The right-hand end of a balloon forming machine's bed needs a fixed cover over its belt drive. Its mirror image must serve the left end.

Measure x from the machine's middle, y up the deck from the tube's line, z from the deck.

- The removable middle cover ends at x = 735, top at z = 70, front face at y = -88. Match its profile.
- The hood's side wall has its inner face at x = 798. Its foot, 2 thick, lies on the deck from x = 776 outward.
- A post tapped M5 stands at (746, -76), top at z = 68.5.
- A cable shelf rests on this cover at z = 70 and is held by an M3 screw at (780, 90), which needs a thread here.
- On the left machine end, a carriage 44 wide runs at z = 65 and above, out to 741 from the middle.

Quantity: 60 a year of each hand.

Two jobs meet in this small piece: it continues the cover's profile and carries the shelf's outer corner. It is 1.5 mm DC01 steel, laser cut, given one fold and powder coated.

It runs from x = 735.6 to 792, which leaves 6 to the hood's wall. The top reaches back to y = 104, so there is metal under the shelf's screw. A self-clinching M3 nut goes into a 4.2 hole there, as 1.5 mm sheet is too thin for a useful thread.

A slot from y = -23.5 to the rear edge reaches x = 768. On the left-hand copy the carriage dips below the cover's top, and the slot gives it 1.5 at the front and 27 at the end. An L of sheet remains, with an outer leg 24 wide.

The skirt's lower corner is cut away 2.5 high from x = 775, so it stands over the hood's foot with 0.5 to spare.

CAD program (build123d, mm):

```python
"""Right cover end."""

from build123d import *

WIDTH = 1600
HALF = WIDTH / 2
SHEET = 2  # housing sheet, and its inner bend radius
FLANGE = 24
COVER_T, COVER_TOP, COVER_L = 1.5, 70, 1584
COVER_FRONT, COVER_REAR = -88, 104
SLOT_HALF, SLOT_END = 23.5, 768
COVER_SEAM, SEAM_GAP = 735, 0.6  # the middle cover lifts out; the ends stay screwed down
END_POSTS = [(-746, -76), (746, -76)]
CORNER_SCREW = (780, 90)  # ties each shelf to its cover end
X, Y, Z = (1, 0, 0), (0, 1, 0), (0, 0, 1)
NZ = (0, 0, -1)
SIDES = (-1, 1)
LOW = (Align.CENTER, Align.CENTER, Align.MIN)
CUT = Mode.SUBTRACT
CLEAR = {3: 3.4, 4: 4.5, 5: 5.5, 6: 6.6}
CLINCH = {3: 4.2, 4: 5.4, 5: 6.4}  # holes for self-clinching nuts
CORNER_SCREWS = [(side * CORNER_SCREW[0], CORNER_SCREW[1]) for side in SIDES]


def at(point, way=Z, across=None):
    """A place whose z axis points that way."""
    return Location(Plane(origin=point, z_dir=way, x_dir=across or (Y if abs(way[0]) > 0.9 else X)))


def brick(x0, x1, y0, y1, z0, z1, mode=Mode.ADD):
    with Locations(((x0 + x1) / 2, (y0 + y1) / 2, (z0 + z1) / 2)):
        Box(abs(x1 - x0), abs(y1 - y0), abs(z1 - z0), mode=mode)


def rods(points, way, d, length, mode=Mode.ADD):
    with Locations(*[at(p, way) for p in points]):
        Cylinder(d / 2, length, align=LOW, mode=mode)


def holes(points, way, d, depth):
    rods(points, way, d, depth, CUT)


def outline(corners):
    """A sketch through corners (a, b) or (a, b, radius)."""
    with BuildSketch() as sketch:
        Polygon(*[c[:2] for c in corners], align=None)
        for a, b, *radius in corners:
            if radius and radius[0]:
                fillet(sketch.vertices().sort_by_distance((a, b, 0))[0], radius[0])
    return sketch.sketch


def prism(corners, plane, start, end, mode=Mode.ADD):
    extrude(plane.offset(start) * outline(corners), amount=end - start, dir=plane.z_dir, mode=mode)


def inset(line, t):
    """The line that runs t to the left of another."""
    ways = [(Vector(b[:2]) - Vector(a[:2])).normalized() for a, b in zip(line, line[1:])]
    lefts = [Vector(-w.Y, w.X) for w in (ways[0], *ways, ways[-1])]
    return [tuple(Vector(p[:2]) + (m + n) * (t / (1 + m.dot(n))))[:2] for p, m, n in zip(line, lefts, lefts[1:])]


def folded(line, t):
    """Section of a sheet that lies to the left of a line. Inner radii are t, or a corner's third figure."""
    near, far = [line[0]], [inset(line, t)[0]]
    for a, b, c, other in zip(line, line[1:], line[2:], inset(line, t)[1:]):
        r, left = (b[2] if len(b) > 2 else t), (b[0] - a[0]) * (c[1] - b[1]) > (b[1] - a[1]) * (c[0] - b[0])
        near.append((*b[:2], r + t * left))
        far.append((*other, r + t * (not left)))
    return near + [line[-1], inset(line, t)[-1]] + far[::-1]


def cover_section(rear, start, end):
    prism(folded([(rear, COVER_TOP), (COVER_FRONT, COVER_TOP), (COVER_FRONT, 0)], COVER_T), Plane.YZ, start, end)


side = 1

with BuildPart() as end:
    cover_section(COVER_REAR, side * (COVER_SEAM + SEAM_GAP), side * COVER_L / 2)
    slot = [(COVER_SEAM, COVER_REAR), (COVER_SEAM, -SLOT_HALF), (SLOT_END, -SLOT_HALF, 2), (SLOT_END, COVER_REAR)]
    prism([(side * x, *rest) for x, *rest in slot], Plane.XY, COVER_TOP - COVER_T, COVER_TOP, CUT)
    brick(side * (HALF - FLANGE - 1), side * HALF, COVER_FRONT, COVER_FRONT + COVER_T, 0, SHEET + 0.5, CUT)  # over the hood's foot
    holes([(*END_POSTS[side > 0], COVER_TOP)], NZ, CLEAR[5], COVER_T)
    holes([(*CORNER_SCREWS[side > 0], COVER_TOP)], NZ, CLINCH[3], COVER_T)

result = end.part
```
